We need the pin that joins two flywheels and carries both connecting rods of a V-twin. Take its mid-length as the datum. The wheels' bores are 42.22 mm and run from 24 to 51 mm on either side; the pin may not stand out of them. Friction in each bore must hold 2,500 N·m, with about 295 MPa of pressure expected from 0.18 mm of interference.

Between the wheels, three rows of 5 mm rollers run directly on the pin, centred at 0 and ±16 mm, inside rod eyes of 52.42 mm. Each rod pushes with up to 40 kN. Oil at 3 bar arrives from one wheel at 33 mm, on the side facing the shaft axis, and must reach every row. Pressing may leave the pin 5° off. Seen from that end, rotation is clockwise. Press-in plugs, 22.06 mm in diameter and 9 mm long, will close any bore at its ends.

Rollers need a hard track and the press fits need a tough core, so the pin is 16MnCr5, turned and drilled from bar, carburised and ground. At 42.40 mm it is 0.18 mm tight in the wheels and leaves the rollers 0.02 mm of play.

Bare steel at a friction of 0.10 would hold about 2,100 N·m. The ends therefore get a nickel and grit coating; at 0.16 they hold 3,300 N·m. A 15° lead starts each end into its wheel.

The pin is hollow, to carry oil. Its bore is only 14 mm for most of its length, which leaves a 14.2 mm wall under much of each fit. It opens to 22 mm at the ends, with a shoulder 11 mm deep for the plugs.

The 4 mm oil inlet is countersunk to 8 mm, so it still meets the wheel's feed at 5° off. Three 2 mm outlets open on the leading side, where gas load doesn't press the rollers. Their edges are chamfered before hardening.

The model, in FreeCAD:

```python
"""Crankpin."""

import math
import FreeCAD as App
import Part
from FreeCAD import Vector

CHAMFER = 0.5
FACE_Z = 51
SHAFT_FILLET = 0.8
PIN_D = 42.4
RELIEF = 0.3
RELIEF_W = 3
OIL_D = 4
FEED_Z = 33
OUTLET_D = 2  # one for each row of rollers, on the pin's leading side, which carries no gas load
PIN_INLET_D = 8  # countersunk, so that it meets the wheel's feed with the pin 5 degrees off
OIL_EDGE = 0.3  # chamfer where an oil hole opens in a running face
PIN_BORE = 22
PIN_WAIST = 14  # a thick wall between the plugs stiffens the fits
PIN_LEAD, PIN_LEAD_ANGLE = 0.3, 15
PLUG_SUNK = 2
PLUG_H = 9
WAIST_Z = FACE_Z - PLUG_SUNK - PLUG_H  # the plugs seat on this shoulder
FORK_W = 44.6
SLOT_W = 19.3
ROW_Z = (SLOT_W + FORK_W) / 4


def mirrored(points):
    """A half profile, and on from it its mirror image about z = 0."""
    return points + [(r, -z) for r, z in reversed(points)]


def plug_seat():
    """From the pin's end face in to its waist, undercut at the shoulder."""
    seat = PIN_BORE / 2
    return [(seat + CHAMFER, FACE_Z), (seat, FACE_Z - CHAMFER), (seat, WAIST_Z + RELIEF_W), (seat + RELIEF, WAIST_Z + RELIEF_W / 2),
            (seat + RELIEF, WAIST_Z), (PIN_WAIST / 2, WAIST_Z)]


def oil_hole(d, mouth_d, start, direction):
    """A drill from the pin's surface to its axis, with a 90 degree countersink."""
    drill = Part.makeCylinder(d / 2, PIN_D / 2, start, direction)
    return drill.fuse(Part.makeCone(mouth_d / 2, 0, mouth_d / 2, start, direction))


lead = PIN_LEAD / math.tan(math.radians(PIN_LEAD_ANGLE))
end = [(PIN_D / 2, FACE_Z - lead), (PIN_D / 2 - PIN_LEAD, FACE_Z), *plug_seat()]
profile = [Vector(r, 0, z) for r, z in mirrored(end)]
pin = Part.Face(Part.makePolygon(profile + profile[:1])).revolve(Vector(0, 0, 0), Vector(0, 0, 1), 360)

# the outer corner of each plug's shoulder
corners = [
    e for e in pin.Edges
    if isinstance(e.Curve, Part.Circle)
    and abs(abs(e.Curve.Center.z) - WAIST_Z) < 1e-3
    and e.Curve.Radius > PIN_BORE / 2
]
pin = pin.makeFillet(SHAFT_FILLET, corners)

pin = pin.cut(oil_hole(OIL_D, PIN_INLET_D, Vector(-PIN_D / 2, 0, FEED_Z), Vector(1, 0, 0)))  # oil in
for z in (-ROW_Z, 0, ROW_Z):  # oil out
    pin = pin.cut(oil_hole(OUTLET_D, OUTLET_D + 2 * OIL_EDGE, Vector(0, -PIN_D / 2, z), Vector(0, 1, 0)))

result = pin
Part.show(result)
```
